A glazing robot has a fold-out stabiliser leg on each side. The leg's hinge lugs are welded to the outside of a 6.35 mm steel side wall. This part backs the wall behind them.

- It stands on the tub floor, between the wall's inner face and a parallel frame plate 52.7 mm further in. A deck closes the space 165.1 mm above the floor.
- The lugs are centred 55 and 136.5 mm above the floor, in the part's own plane.
- Worst case, when the leg catches the machine: one lug pushes in and the other pulls out, square to the wall, with 47 kN each.
- Rainwater on the floor must be able to run past.
- Outdoor use; 120 a year.

The two lug forces form a couple that would bend a thin wall locally. A flat plate across the whole gap, welded to wall, frame plate and floor, takes it as shear. At 9.53 mm thick and 52.7 mm wide, 47 kN gives about 94 MPa, even if the rib carries it alone. Mild steel S235 yields in shear at roughly 135 MPa, so a stronger grade is not needed.

The plate fills the full 165.1 mm of height, so both lugs have it behind them. Its lower inboard corner is cut off at 12 × 12 mm, which leaves a passage for water along the floor, away from the loaded wall. With no holes or bends, it is a single laser-cut outline, coated with the chassis.

CAD program (OpenSCAD, mm):

```openscad
// Leg rib.
// Backs the tub's wall behind the leg lugs; water passes its cut corner. Drawn lying flat: y is the height above the tub floor, x runs outward from the machine's middle

$fn = 96;

T6 = 6.35;
T10 = 9.53;
TUB_X = 206;
TUB_WALL = 165.1;
NOSE_X = 147;

module leg_rib() {
    x = TUB_X - T6;
    linear_extrude(T10)
        polygon([[NOSE_X, 12], [NOSE_X + 12, 0], [x, 0], [x, TUB_WALL], [NOSE_X, TUB_WALL]]);
}

leg_rib();
```
